Each levelling jack of a drill rig stands upright at the end of a sliding beam, and this part joins the two. Measured from the jack's axis and bottom end, the barrel is 101.6 mm in diameter and 538 mm high, with a thicker gland of 114 mm over the lowest 125 mm. The part lies against the barrel. Two straps hold the barrel at heights of 200 and 440 mm, each with M10 screws 76 mm either side of the axis. Behind the part ends a box beam 177.8 mm square, centred 88.9 mm up on two jacks and 310 mm up on the other two. Side plates run along both edges, and a cap at 538 mm takes the jack's thrust of up to 130 kN. The rig works in mud and water; 100 are needed a year.

One plate has to suit both beam heights, so its back is plain and the beam is welded wherever it lands. I cut it by plasma from 25.4 mm S355, 177.8 mm wide to match the beam and 538 mm high to meet the cap.

The gland stands 6.2 mm further out than the barrel and would foul a full plate. A notch 72 mm wide and 135 mm high clears it by 10 mm at the sides and above, with 8 mm corner radii. Beside the notch 2,687 mm² remain, so 130 kN gives 48 MPa of direct stress. The thrust also acts 63.5 mm from the plate's middle, and the side plates share that bending.

Four M10 holes are tapped in a jig. The straps only carry a raised jack; a loaded one bears on the cap.

CAD program (CadQuery, mm):

```python
"""Jack plate, drawn flat: x runs across from the jack's axis, y up from its bottom end; z = 0 is the face against the barrel, 50.8 mm from the axis."""

import cadquery as cq

SIDES = (-1, 1)
T25 = 25.4
BEAM = (177.8, 177.8, 9.525)
BUSH_END = 75
NECK_END = 110
NECK_SOCKET = 15
BASE_H = 30
BASE_SPIGOT = 8
PISTON_H = 65
JACK_STROKE = 360
JACK_TUBE = JACK_STROKE + BUSH_END + PISTON_H + BASE_SPIGOT - NECK_END
CLAMP_BOLT = 76
JACK_H = NECK_END + JACK_TUBE + BASE_H
JACK_CLAMPS = (200, 440)

half, notch = BEAM[0] / 2, NECK_END + NECK_SOCKET + 10

# the notch clears the gland; a raised jack hangs in its clamps, a loaded one bears on the cap
gland_notch = (
    cq.Workplane("XY")
    .box(72, notch, T25, centered=(True, False, False))
    .edges("|Z and >Y")
    .fillet(8)
)

result = (
    cq.Workplane("XY")
    .box(2 * half, JACK_H, T25, centered=(True, False, False))
    .cut(gland_notch)
    .faces(">Z")
    .workplane(origin=(0, 0, 0))
    .pushPoints([(s * CLAMP_BOLT, z) for s in SIDES for z in JACK_CLAMPS])
    .hole(10)
)
```
